- Job: carry a robot arm above its cart and hide the arm's cable.
- Datum: the top of the cart's floor plate, on the column's axis.
- The arm's foot is 190 mm across. It bolts to a top plate whose upper face is at 612 mm; the plate's 12 mm rim rests on the column.
- The cable comes down the axis and leaves rearward at 392 mm, toward the control box. Its plug is 27 mm across and must pass with a rubber grommet, 3 mm thick in the opening, in place.
- The front of the column shows ahead of the cabinet and is wiped down wet.
- The arm's drives put up to 330 N m of bending into the top. The tray hangs 1.5 m out, so tilt matters more than strength.
- 50 a year, welded to the floor plate, a closing disc, two side gussets, the cabinet's skin and the top plate.

Tilt sets the section. Stainless tube of 204 mm with a 4 mm wall has a second moment of 12.6 million mm⁴. Under 330 N m over 600 mm its top leans 0.00008 rad, which moves the tray 0.12 mm at 1.5 m. Stress is under 3 MPa in the plain tube and about 10 MPa at the edge of the cable's hole, far below the 200 MPa that 304 bears. The diameter also leaves a 7 mm border round the arm's foot.

The tube is sawn to 600 mm, which with the 12 mm rim reaches the required height. Stock tube gives a smooth, closed surface to wipe, and 304 needs no paint.

One 40 mm hole is drilled in the rear wall at 392 mm. With the grommet in, 34 mm remains for the 27 mm plug. The outer edge of the lower rim is broken by 0.3 mm, because hands and cloths reach it in front of the cabinet.

CAD program (FreeCAD, mm):

```python
"""Column."""

import math
import FreeCAD as App
import Part
from FreeCAD import Vector

EDGE_BREAK = 0.3
CAB_LENGTH = 670
CAB_WIDTH = 570
CAB_BOTTOM = 118
SHEET = 2
REBATE = 3
LEG = (100, 30, 3, 4)
LEG_TOP = CAB_BOTTOM + LEG[1]
BASE_PLATE = (CAB_LENGTH - 2 * SHEET, CAB_WIDTH - 2 * (SHEET + REBATE), 20)  # it carries the column and the control box
FLOOR_Z = LEG_TOP + BASE_PLATE[2]
COLUMN_OD = 204
COLUMN_WALL = 4
COLUMN_TOP = 780
COLUMN_PLATE = (20, 12, 60)
COLUMN_LENGTH = COLUMN_TOP - COLUMN_PLATE[1] - FLOOR_Z
COLUMN_EXIT_Z = 560
COLUMN_EXIT = 40
EXIT_WALL = COLUMN_OD / 2 - math.sqrt((COLUMN_OD / 2 - COLUMN_WALL) ** 2 - (COLUMN_EXIT / 2) ** 2)


def column_exit():
    start = Vector(COLUMN_OD / 2 + 0.5, 0, COLUMN_EXIT_Z - FLOOR_Z)
    return Part.makeCylinder(COLUMN_EXIT / 2, 0.5 + EXIT_WALL + 0.7, start, Vector(-1, 0, 0))


def column_edge(column):
    """Its lower rim stands out in front of the cabinet, and is broken."""
    rim = [e for e in column.Edges if abs(e.CenterOfMass.z) < 0.001]
    return column.makeChamfer(EDGE_BREAK, rim)


bore = COLUMN_OD / 2 - COLUMN_WALL

column = column_edge(Part.makeCylinder(COLUMN_OD / 2, COLUMN_LENGTH))
column = column.cut(Part.makeCylinder(bore, COLUMN_LENGTH + 2, Vector(0, 0, -1)))

result = column.cut(column_exit())
Part.show(result)
```
